We need a bracket that holds one wheel's gearmotor on a robot's deck; 4,000 a year. Take the deck's top as z = 0, the motor's mounting face as y = 0 with the motor running to +y, and the shaft at x = 0, z = 14.5.

The motor is 22 mm across. Its face has four M2 threads on an 18 mm circle, at 45 degrees to the vertical, and a round pilot 8 mm across and 2 mm high. The deck is 2 mm thick, with 3.4 mm holes at x ±11, y 5.5 and 22. Screws can only come from below, since the motor covers the holes.

The wheel's hub turns 6.5 mm outboard of the motor's face. The wheel pushes up with 12 N, 29 mm outboard of that face. At the floor, 30 mm below the shaft, it also pushes outboard with 7 N. A jammed wheel twists the motor with 1.2 N·m. Use is indoors and dry.

An angle of 2 mm DC01 steel does the job, 30 mm wide, with the upright on the outboard side of the motor's face and the foot under the motor. At the lower M2 holes the wheel bends the upright with 12 x 28 + 7 x 24 = 504 N·mm. The countersinks leave 21 mm of width there, so that is 504 / 14 = 36 MPa.

No nut can be held under the motor, so the foot carries its own M3 threads. Two millimetres would give four turns. Collars drawn 1.2 mm up from the sheet make it 3.2 mm and more than six turns, and they stand beside the motor's round belly. A 2.8 mm bore for a forming tap frees 12 mm³ of steel. Collars 5 mm across would take 16 mm³ each and can't be drawn from that, so they are 4 mm across, which takes 8 mm³ and leaves 0.5 mm of wall outside the thread. The rest of the steel is pierced out first. A jam loads each side's screws with 1,200 / 22 = 55 N.

The pilot sits in an 8.3 mm hole. The M2 holes are countersunk so that no head stands toward the hub. At 4,000 a year a progressive die pays: it pierces, draws, taps and bends in one strip. Black paint keeps off rust.

CAD program (build123d, mm):

```python
"""Motor bracket. The foot lies on z = 0 and runs to +y from the motor's face at y = 0."""

import math
from build123d import *

DECK_TOP = 15.5
M2_CLEAR = 2.4
WHEEL_D = 60
AXLE_Z = WHEEL_D / 2
PILOT_D = 8
FACE_CIRCLE = 18
BRACKET_W, BRACKET_T, BRACKET_BEND_R = 30, 2, 1
BRACKET_H, BRACKET_FOOT, BRACKET_CORNER, FOOT_CORNER = 27, 28, 5, 2
AXIS_H = AXLE_Z - DECK_TOP
FOOT_PITCH_X, FOOT_ROWS = 22, (5.5, 22)
COLLAR_H, COLLAR_D = 1.2, 4  # no wider: drawn from the steel that a 2.8 mm bore frees
PILOT_HOLE, SINK_D = PILOT_D + 0.3, 4.5
UP = (Align.CENTER, Align.CENTER, Align.MIN)
FOOT_HOLES = [(s * FOOT_PITCH_X / 2, y) for s in (-1, 1) for y in FOOT_ROWS]


def polar(radius, angle):
    return radius * math.cos(math.radians(angle)), radius * math.sin(math.radians(angle))


def rod(d, z0, z1, at=((0, 0),), mode=Mode.ADD):
    """Adds or cuts a round bar from z0 to z1 at each place, in the piece that is being built."""
    with Locations(*[(x, y, min(z0, z1)) for x, y in at]):
        Cylinder(d / 2, abs(z1 - z0), align=UP, mode=mode)


def folded(points, t, radius):
    """The section of a bent sheet, from the corners (y, z) of its middle line."""
    with BuildSketch(Plane.YZ) as section:
        with BuildLine():
            FilletPolyline(*points, radius=radius + t / 2)
        trace(line_width=t)
    return section.sketch


FACE_HOLES = [polar(FACE_CIRCLE / 2, 45 + 90 * k) for k in range(4)]

t = BRACKET_T
with BuildPart() as bracket:
    extrude(folded([(-t / 2, BRACKET_H), (-t / 2, t / 2), (BRACKET_FOOT - t, t / 2)], t, BRACKET_BEND_R), BRACKET_W / 2, both=True)
    fillet(bracket.edges().filter_by(Axis.Y).group_by(Axis.Z)[-1], BRACKET_CORNER)
    fillet(bracket.edges().filter_by(Axis.Z).group_by(Axis.Y)[-1], FOOT_CORNER)
    rod(COLLAR_D, t, t + COLLAR_H, FOOT_HOLES)
    rod(3, 0, t + COLLAR_H, FOOT_HOLES, Mode.SUBTRACT)
    with Locations(Plane.XZ.offset(t) * Pos(0, AXIS_H)):
        Hole(PILOT_HOLE / 2, t)
        with Locations(*FACE_HOLES):
            CounterSinkHole(M2_CLEAR / 2, SINK_D / 2, t, 90)

result = bracket.part
```
